A hollow stem, folded from sheet as two half shells, carries the thrust of an M6 locknut and needs an end piece that gives the nut a seat and keeps the shells together. The stem is 10.2 mm in outside diameter with a 0.8 mm radius at its end, and 13.8 mm of it stands clear of the band's loop below. Left free, the shells spring about 1 mm apart. The bolt runs through the middle. The nut is 10 mm across flats, turns on the seat under 4.3 kN, and comes right off when the clamp is opened, while this piece must stay on. Allow for damp, oil mist and 20,000 pieces a year.

One drawn cup does both jobs: its wall holds the half shells and its floor takes the nut. I draw it from 1.5 mm annealed 304, restrike the floor flat, and pierce the hole after drawing so that it stays round.

The bore is 10.1 mm, 0.1 mm under the stem. The shells also spring outward against it, and that keeps the cup on when the nut is off. It is 8.5 mm tall and 13.1 mm across, a ratio of 0.65, shallow enough for a single draw, and it ends well short of the loop. The inside corner is 0.8 mm, to match the stem's end.

A 6.6 mm hole clears the bolt by 0.3 mm a side. The flat seat is then 8.5 mm across outside, or 22.5 mm², and carries about 190 MPa. That is close to the yield of annealed sheet, so wear of the seat should be tested.

The model, in CadQuery:

```python
"""Cap."""

import cadquery as cq

STEM_D = 10.2
CAP_T, CAP_H = 1.5, 8.5
CAP_HOLE, CAP_BEND_R = 6.6, 0.8
CAP_FIT = 0.1  # after folding, the half shells spring about 1 mm apart, and that keeps the cap on
CAP_BORE = STEM_D - CAP_FIT

cap = (
    cq.Workplane("XY")
    .circle(CAP_BORE / 2 + CAP_T)
    .extrude(-CAP_H)
    .faces(">Z")
    .edges()
    .fillet(CAP_BEND_R + CAP_T)
    .faces("<Z")
    .shell(-CAP_T)
    .faces(">Z")
    .workplane(origin=(0, 0, 0))
    .hole(CAP_HOLE)
)

result = cap
```
